- Joins a horizontal fume duct to the end of the arm that carries it. One sits on each side of the arm.
- Datum: the duct's axis.
- Duct: 400 mm outside diameter, with a wall as thin as 1.5 mm in places, so it dents easily.
- Arm: a rectangular tube 60 mm wide and 140 mm high, square to the duct and centred on its height. Its end stops 230 mm from the axis, 30 mm short of the duct.
- Load: about 1.2 kN an arm, from duct, drop pipes and hoses (estimate), so 0.6 kN a piece.
- The duct is lowered in first; these pieces are added afterwards.
- 80 a year.

A thin duct must be held over a long line, not at a point. Each cradle is a flat plate with a 200 mm radius cut into it that follows the duct for 120°, giving 419 mm of seam. Because it covers only a third of the round, it can be slid in from the side once the duct hangs in place.

Behind the duct the plate narrows and laps the arm's side by 150 mm. There it ends 110 mm high on the 140 mm tube, which leaves 15 mm above and below for the weld.

Mild steel 6 mm thick is plenty: at the arm's tip the plate is about 290 mm deep, and 0.6 kN × 230 mm gives under 2 MPa. One laser cut makes the whole shape, and the same piece fits either side.

The part in CadQuery (millimetres):

```python
"""Duct cradle. Two of these join a jib to a third of the duct's round; origin on the duct's axis."""

import math
import cadquery as cq

DUCT_D = 400
JIB_TUBE = (60, 140)
JIB_TIP = DUCT_D / 2 + 30
CRADLE_T = 6


def polar(r, angle):
    return r * math.cos(math.radians(angle)), r * math.sin(math.radians(angle))


y, z = polar(DUCT_D / 2, 60)
half = [(y, z + 20), (y + 50, z + 20), (JIB_TIP + 150, JIB_TUBE[1] / 2 - 15)]

result = (
    cq.Workplane("YZ")
    .moveTo(y, -z)
    .threePointArc((DUCT_D / 2, 0), (y, z))
    .polyline(half + [(u, -v) for u, v in half[::-1]], includeCurrent=True)
    .close()
    .extrude(CRADLE_T / 2, both=True)
)
```
